- Supports the free end of a pinion that swings a robot's hammer, so that the motor's shaft doesn't bend.
- The pinion's steel journal is Ø9.92 and 6.5 mm long, with a 0.5 mm chamfer at its tip, and starts at the end of the teeth.
- Room along the axis: from 1 to 9 mm beyond the teeth.
- A drum turns 10.5 mm from the pinion's axis, up and to the rear.
- The block sits in a printed body half. It goes in sideways, along the axis, and the other half then closes the opening. The body can be cut to suit, down to 12 mm below the axis.
- Load on the journal: about 155 N at the peak, in short strokes. One direction of drive also lifts the pinion.
- Speed: up to 390 rpm, greased at assembly and before events.
- One piece a year.

Printed plastic makes a poor bearing, so the journal gets a block of its own. Acetal slides well on steel and needs no separate bush. The block fills the 8 mm of room, and 5.5 mm of the journal runs in it, 5 mm of that at full diameter: 155 / (10 × 5) = 3.1 MPa, which is modest for short strokes.

The bore is 10 mm, 0.08 more than the journal. It is reamed in the same set-up as the outline is milled, so bore and seat stay in line.

One direction of drive lifts the pinion, so the block must not rise out of the body. Its sides spread downward into a dovetail, 23 mm wide at the foot, 9 mm below the axis. It slides in along the axis and needs no screws. The crown has a radius of 7.5 mm, which leaves 2.5 mm of wall over the bore and 3 mm to the drum.

The part in build123d (millimetres):

```python
"""Pinion steady.

X points to the robot's rear, Y up, and Z along the pinion's axis, away from the teeth.
The axis stands at PINION, not at the origin; z = 0 is 1 mm beyond the teeth.
"""

from math import cos, radians, sin
from build123d import *

ADD, CUT = Mode.ADD, Mode.SUBTRACT


def polar(centre, length, angle):
    return centre[0] + length * cos(radians(angle)), centre[1] + length * sin(radians(angle))


PIVOT = (67, 49)
PINION = (PIVOT[0] - 15, PIVOT[1] - 20)
STEADY_BORE = 10
STEADY_T = 8
STEADY_R = 7.5


def discs(centres, d):
    with BuildSketch() as sketch:
        with Locations(*centres):
            Circle(d / 2)
    return sketch.sketch


def prism(plane, sketch, a, b, mode=ADD):
    extrude(plane.offset(min(a, b)) * sketch, abs(b - a), dir=plane.z_dir, mode=mode)


def upward(sketch, z0, z1, mode=ADD):
    prism(Plane.XY, sketch, z0, z1, mode)


def steady_outline(gap=0):
    """The dovetailed block in which the pinion's free end runs."""
    (y, z), r = PINION, STEADY_R + gap
    with BuildSketch() as outline:
        with BuildLine():
            crown = ThreePointArc(polar(PINION, r, 20), (y, z + r), polar(PINION, r, 160))
            Polyline(crown @ 1, (y - 11.5 - 1.5 * gap, z - 9 - gap), (y + 11.5 + 1.5 * gap, z - 9 - gap), crown @ 0)
        make_face()
    return outline.sketch


with BuildPart() as steady:
    upward(steady_outline(), 0, STEADY_T)
    upward(discs([PINION], STEADY_BORE), 0, STEADY_T, CUT)

result = steady.part
```
